This housing turns round the grab's fixed shaft and passes oil from it. Depths are in mm below the column's flange face; angles run anticlockwise, seen from above, with the front at −90°.

- Shaft: 104.8 mm diameter from 56 to 179, then 59.8. Its oil ways open at 91 and 117 (14 mm, 350 bar), and at 140 and 160 (8 mm, 320 bar).
- Above: a cover seats at 4, with a 155.1 mm spigot to 11 and six M16 tie threads on 90 mm radius, every 60° from 0°. Thrust bearing and nut, 155 mm diameter, reach 55.
- Below: a 212 mm vane motor bolts on at 204. Its ports, on 66 mm radius, are at 30° and 210° (from 140), and at −30° and 150° (from 160). Two 10 mm dowels, on 88 mm radius at 90° and 270°, stand 11 mm into the housing. The rotor's eight vanes slide in slots that end in 9 mm holes on 47.5 mm radius; along the track's ramps, 22.5° to 67.5° either side of 0° and of 180°, these holes need oil from the ports.
- Front and rear: oil blocks on faces 94 mm from the axis, M10 screws at ±27, depths 74 and 111. The front one takes oil at 85 (from 91) and 111 (from 117), the rear one at 91.

It is lowered through a 218 mm bore. 200 a year.

Nearly every surface is round about one axis, so the body is turned, then milled and drilled. Ductile iron cuts cleanly in the many grooves and holds the pressure: at a ram gallery, counting the wall only as far as the tie bolts' holes, 35 MPa × (81.5² + 59.5²) / (81.5² − 59.5²) gives about 115 MPa.

The outside is 212 mm, which passes the 218 mm bore. Inside, it steps from a 155.2 mm chamber for bearing and nut to 105 mm, then 60 mm. Five seal grooves part four galleries at the shaft's oil ways. The ram galleries are 10 mm wide and 7 mm deep, the motor's 6 by 4 mm. That leaves lands of 5.9 and 4.9 mm to back the seals.

Six flats lie between the tie bolts. Two seat the oil blocks; the other four take the plugs of the cross holes that feed the motor. The flats stop at 184 mm, so the foot meets the motor at its full diameter.

The model, in build123d:

```python
"""Rotator body."""

from math import acos, asin, atan2, cos, degrees, dist, radians, sin, tan
from typing import NamedTuple
from build123d import *

class Drilling(NamedTuple):
    """A drilled hole, with its thread (diameter, pitch, depth), its countersink, and whether it is reamed."""
    at: tuple
    along: tuple
    d: float
    depth: float
    thread: tuple = ()
    sink: float = 0
    reamed: bool = False


class Groove(NamedTuple):
    """A turned groove: its floor's diameter, its middle and its width."""
    d: float
    z: float
    width: float


def polar(r, angle, centre=(0, 0)):
    return centre[0] + r * cos(radians(angle)), centre[1] + r * sin(radians(angle))


def tapped(at, along, size, depth, through=False):
    """A tapped hole; a blind one is drilled three pitches deeper than its thread."""
    d, pitch = size
    core = round(d - pitch, 1) if d < 15 else int(4 * (d - pitch)) / 4
    return Drilling(at, along, core, depth if through else depth + 3 * pitch, (d, pitch, depth))


PZ = (0, 0, 1)
M10 = (10, 1.5)
NIPPLE_THREAD = (10, 1)
PLUG_THREAD = (16, 1.5)
DRILL_POINT = 118
GREASE_WAY = 9
COVER_PILOT = -4
BODY_D, BODY_FLAT, BODY_FLAT_END, BODY_END, CHAMBER_D, CHAMBER_FLOOR, JOURNAL_FLOOR = 212, 94, -184, -204, 155.2, -57, -182
JOURNAL_D = 105
THROAT_D = 60
GREASE_Z = -44
ROTARY_SEAL = (11, 4.2)  # what its groove adds to the shaft's diameter, and its width
ROTARY_GROOVES = [Groove(JOURNAL_D + ROTARY_SEAL[0], z, ROTARY_SEAL[1]) for z in (-78, -104, -130, -150, -170)]
GALLERIES = {line: Groove(JOURNAL_D + 2 * depth, (upper.z + lower.z) / 2, width) for (line, depth, width), upper, lower
             in zip((("open", 7, 10), ("close", 7, 10), ("left", 4, 6), ("right", 4, 6)), ROTARY_GROOVES, ROTARY_GROOVES[1:])}
SHAFT_SEAL_GROOVE, LEAK_GROOVE = Groove(JOURNAL_D + 8, -63, 5), Groove(JOURNAL_D + 5, -69.5, 3)  # oil that weeps is led out below the grease's seal
THROAT_GROOVE = Groove(THROAT_D + ROTARY_SEAL[0], JOURNAL_FLOOR - 8, ROTARY_SEAL[1])
MAIN_WAY = 14
TURN_WAY = 8
PILOT_WAY = 6
VANE_COUNT = 8
LAND_D = 130
VANE_PITCH = 360 / VANE_COUNT
LAND_ANGLE = VANE_PITCH / 2
TIE_R = 90
TIE_HOLE = 17
TIE_BOLTS, MOTOR_DOWELS = [polar(TIE_R, 60 * k) for k in range(6)], [polar(88, a) for a in (90, 270)]
BODY_FLATS = [30 + 60 * k for k in range(6)]  # between the tie bolts
MOTOR_PORT_R, MOTOR_PORT_D, PORT_ANGLE, KIDNEY_R, KIDNEY_REACH, KIDNEY_DEPTH = 66, 8, BODY_FLATS[0], 5, 68, 3
MOTOR_PORTS = {"left": (PORT_ANGLE, 180 + PORT_ANGLE), "right": (-PORT_ANGLE, 180 - PORT_ANGLE)}
SLOT_ROOT_R = 47.5
SLOT_ROOT_D = 9
BLOCK_SCREWS = [(x, z) for x in (-27, 27) for z in (-74, -111)]
INLET_SLOPE = 10


def chain(spots):
    """The face inside a closed run of arcs (start, middle, end) and points, joined by straight lines."""
    edges = []
    for here, after in zip(spots, spots[1:] + spots[:1]):
        if len(here) == 3:
            edges.append(Edge.make_three_point_arc(*here))
        if dist(here[-1], after[0]) > 1e-6:
            edges.append(Edge.make_line(here[-1], after[0]))
    face = Face(Wire(edges))
    return face if face.normal_at().Z > 0 else -face


def corner(before, here, after, r):
    """Start, middle and end of the arc that rounds a corner."""
    a, b = (atan2(p[1] - here[1], p[0] - here[0]) for p in (before, after))
    half = atan2(sin(b - a), cos(b - a)) / 2
    run = r / tan(abs(half))
    return polar(run, degrees(a), here), polar(r / sin(abs(half)) - r, degrees(a + half), here), polar(run, degrees(b), here)


def rounded(corners):
    """A polygon; a third number rounds that corner."""
    return chain([corner(corners[k - 1], c, corners[(k + 1) % len(corners)], c[2]) if len(c) > 2 else (c,) for k, c in enumerate(corners)])


def tangent(a, b):
    """The outward direction of the line that touches two circles (x, y, r), the metal on its left."""
    return degrees(atan2(b[1] - a[1], b[0] - a[0]) - acos((a[2] - b[2]) / dist(a[:2], b[:2])))


def belt(circles, grow=0):
    """An outline of arcs (x, y, r) and their tangents, anticlockwise; a negative radius is hollow, 0 a sharp corner."""
    circles, spots = [(x, y, r + grow) for x, y, r in circles], []
    for k, (x, y, r) in enumerate(circles):
        start, end = tangent(circles[k - 1], circles[k]), tangent(circles[k], circles[(k + 1) % len(circles)])
        sweep = (end - start) % 360 if r > 0 else -((start - end) % 360)
        spots.append(tuple(polar(r, start + part * sweep, (x, y)) for part in (0, 0.5, 1)) if r else ((x, y),))
    return chain(spots)


def steps(*lengths, chamfer=1, inside=False):
    """A turned contour (d, z) from lengths (d, from, to); its ends and its shoulders' edges are chamfered."""
    way, rows = -1 if inside else 1, []
    for k, (d, start, end) in enumerate(lengths):
        before = way * (d - lengths[k - 1][0]) > 2 * chamfer if k else True
        after = way * (d - lengths[k + 1][0]) > 2 * chamfer if k + 1 < len(lengths) else True
        rows += [(d - 2 * way * chamfer, start), (d, start + chamfer)] if before and chamfer else [(d, start)]
        rows += [(d, end - chamfer), (d - 2 * way * chamfer, end)] if after and chamfer else [(d, end)]
    return rows


def turned(outside, inside=None):
    """The half section between two turned contours, ready to revolve about Z."""
    inside = inside or [(0, outside[0][1]), (0, outside[-1][1])]
    return Plane.XZ * chain([((d / 2, z),) for d, z in [*outside, *inside[::-1]]])


def ring(outside, inside, start, end):
    return turned([(outside, start), (outside, end)], [(inside, start), (inside, end)])


def groove(grooves, surface):
    """Turns grooves into the surface of that diameter."""
    for g in grooves:
        clear = surface + (2 if g.d < surface else -2)
        revolve(ring(max(g.d, clear), min(g.d, clear), g.z - g.width / 2, g.z + g.width / 2), mode=Mode.SUBTRACT)


def drill(holes):
    """Drills, countersinks and taps."""
    for h in holes:
        mouth = h.thread[0] if h.thread else h.d
        rows = [(h.sink, -2), (h.sink, 0), (mouth, (h.sink - mouth) / 2)] if h.sink else [(mouth, -2)]
        rows += [(mouth, h.thread[2]), (h.d, h.thread[2])] if h.thread else []
        point = h.d / 2 / tan(radians(DRILL_POINT / 2))
        section = turned([*rows, (h.d, h.depth), (0, h.depth + point)], [(0, -2)])
        revolve(Plane(h.at, z_dir=h.along) * section, Axis(h.at, h.along), mode=Mode.SUBTRACT)


def bore(centres, d, start, end, chamfer=0):
    """A round hole along Z at each centre; a chamfer gives it a lead-in at both mouths."""
    for x, y in centres:
        revolve(Pos(x, y) * turned(steps((d, start, end), chamfer=chamfer, inside=True)), Axis((x, y, 0), PZ), mode=Mode.SUBTRACT)


def oblong(x0, y0, x1, y1, r=0):
    return rounded([(*c, r) if r else c for c in ((x0, y0), (x1, y0), (x1, y1), (x0, y1))])


def radial(r, angle, z):
    """The point at r from the axis, and the way from it to the axis."""
    return (*polar(r, angle), z), (*polar(-1, angle), 0)


def inlet_z(line, y):
    """The height of a way to the valve block, which rises from its gallery, at y from the axis."""
    return GALLERIES[line].z + (y - GALLERIES[line].d / 2) * tan(radians(INLET_SLOPE))


VALVE_WAYS = {"close": MAIN_WAY, "open": PILOT_WAY}
BODY_OUTSIDE = steps((BODY_D, BODY_END, COVER_PILOT))
BODY_INSIDE = steps((THROAT_D, BODY_END, JOURNAL_FLOOR), (JOURNAL_D, JOURNAL_FLOOR, CHAMBER_FLOOR), (CHAMBER_D, CHAMBER_FLOOR, COVER_PILOT), inside=True)
BODY_GROOVES = [SHAFT_SEAL_GROOVE, LEAK_GROOVE, *ROTARY_GROOVES, *GALLERIES.values()]
BODY_FACE_HOLES = [*(Drilling((x, y, BODY_END), PZ, 10, 14, reamed=True) for x, y in MOTOR_DOWELS),
                   *(Drilling((*polar(MOTOR_PORT_R, a), BODY_END), PZ, MOTOR_PORT_D, GALLERIES[line].z - BODY_END + 2) for line, angles in MOTOR_PORTS.items() for a in angles)]
BODY_PLUGS = [radial(BODY_FLAT, a, GALLERIES[line].z) for line, angles in MOTOR_PORTS.items() for a in angles]
BODY_NIPPLE = Drilling(*radial(BODY_FLAT, 90, GREASE_Z), GREASE_WAY, BODY_FLAT - CHAMBER_D / 2 + 1, (*NIPPLE_THREAD, 9))  # reached through the column's rear window
BODY_DRAINS = [Drilling(*radial(BODY_FLAT, 150, LEAK_GROOVE.z), 4, BODY_FLAT - LEAK_GROOVE.d / 2 + 0.5), Drilling(*radial(BODY_FLAT, 90, JOURNAL_FLOOR + 3.5), 6, BODY_FLAT - JOURNAL_D / 2 + 1)]
BODY_CROSS_HOLES = [*(hole for spot in BODY_PLUGS for hole in (Drilling(*spot, TURN_WAY, BODY_FLAT - GALLERIES["left"].d / 2 + 1), tapped(*spot, PLUG_THREAD, 13))),
                    *(Drilling((0, -BODY_FLAT, inlet_z(line, BODY_FLAT)), (0, *polar(1, -INLET_SLOPE)), d, BODY_FLAT - GALLERIES[line].d / 2 + 2) for line, d in VALVE_WAYS.items()),
                    Drilling(*radial(BODY_FLAT, 90, GALLERIES["open"].z), MAIN_WAY, BODY_FLAT - GALLERIES["open"].d / 2 + 1.5), BODY_NIPPLE, *BODY_DRAINS,
                    *(tapped((x, side * BODY_FLAT, z), (0, -side, 0), M10, 16) for x, z in BLOCK_SCREWS for side in (-1, 1))]


def kidney_corners(land, side):
    """The corners' centres of the pocket along one ramp. It joins the vane's root to the port from the ramp's start to its end, so the oil
    presses no vane there; on the dwells the root is shut, and fills with the higher pressure along the vane's unloaded flank."""
    start, end, root = LAND_ANGLE, 90 - LAND_ANGLE, SLOT_ROOT_R
    inset = degrees(asin((KIDNEY_R + SLOT_ROOT_D / 2) / root))
    spots = [(root, start + inset), (LAND_D / 2, start + degrees(asin(KIDNEY_R / (LAND_D / 2)))), (KIDNEY_REACH, 45), (KIDNEY_REACH, end - degrees(asin(KIDNEY_R / KIDNEY_REACH))), (root, end - inset)]
    return [polar(r, land + side * a) for r, a in spots[::side]]


KIDNEYS = [(land, side) for land in (0, 180) for side in (-1, 1)]


def kidneys(z, depth):
    """Cuts the four pockets in the foot; the motor's end cover has the same four, so the oil presses the rotor alike from both sides."""
    for ramp in KIDNEYS:
        extrude(Pos(0, 0, z) * belt([(*c, KIDNEY_R) for c in kidney_corners(*ramp)]), depth, mode=Mode.SUBTRACT)


with BuildPart() as body:
    revolve(turned(BODY_OUTSIDE, BODY_INSIDE))
    groove(BODY_GROOVES, JOURNAL_D)
    groove([THROAT_GROOVE], THROAT_D)
    for angle in BODY_FLATS:
        extrude(Rot(0, 0, angle) * oblong(BODY_FLAT, -BODY_D / 2, BODY_D, BODY_D / 2), BODY_FLAT_END, mode=Mode.SUBTRACT)
    bore(TIE_BOLTS, TIE_HOLE, BODY_END, COVER_PILOT)
    kidneys(BODY_END, KIDNEY_DEPTH)
    drill([*BODY_FACE_HOLES, *BODY_CROSS_HOLES])

result = body.part
```
